- Stiffens the bottom edge of a blasting cabinet's door, a 3 mm steel leaf.
- Datum: the leaf's lower edge, on its inner face.
- It fits between two upright 30 mm square stiles on the leaf. Their facing sides are 815 mm apart, and their lower ends are 25 mm above the datum.
- When the door is shut, the cabinet's sill reaches 17 mm above the datum; stay above it.
- A lip seal along this edge pushes back with 0.03 N per mm.
- The edge may bow 1 mm at most, or the seal leaks.
- Grit inside, paint outside.
- 40 a year.

The seal pushes with only 24 N over the span, yet a 100 mm strip of the bare leaf would bow 3.6 mm under it. Some depth is needed, though not much.

I saw a piece of 30 × 30 × 2 tube in S235 to 815 mm, with square ends, and weld it in. It bows 0.03 mm, far less than allowed. A flat bar on edge would also pass, but the tube has the stiles' own width, so the corners meet flush and weld along their three open sides, while the leaf covers the fourth. That also keeps grit out of the ends.

Level with the stiles' lower ends, it clears the sill by 8 mm. The price is a flat top on which some grit will settle.

CAD program (FreeCAD, mm):

```python
"""Door rail. Drawn along z about its own middle, which sits 40 mm above the datum and 15 mm in from the leaf's inner face."""

import FreeCAD as App
import Part
from FreeCAD import Vector

DOOR_TUBE = 30
DOOR_FRAME = (50, 925, 1030, 1450)
DOOR_TUBE_WALL = 2
BRACE_SPAN = DOOR_FRAME[1] - DOOR_FRAME[0] - 2 * DOOR_TUBE
w = DOOR_TUBE
h = DOOR_TUBE
length = BRACE_SPAN
wall = DOOR_TUBE_WALL

tube = Part.makeBox(w, h, length, Vector(-w / 2, -h / 2, -length / 2))
corners = [e for e in tube.Edges if abs(e.CenterOfMass.z) < 0.001]
tube = tube.makeFillet(wall, corners)
bore = Part.makeBox(w - 2 * wall, h - 2 * wall, length + 2, Vector(-w / 2 + wall, -h / 2 + wall, -length / 2 - 1))
tube = tube.cut(bore)

result = tube
Part.show(result)
```
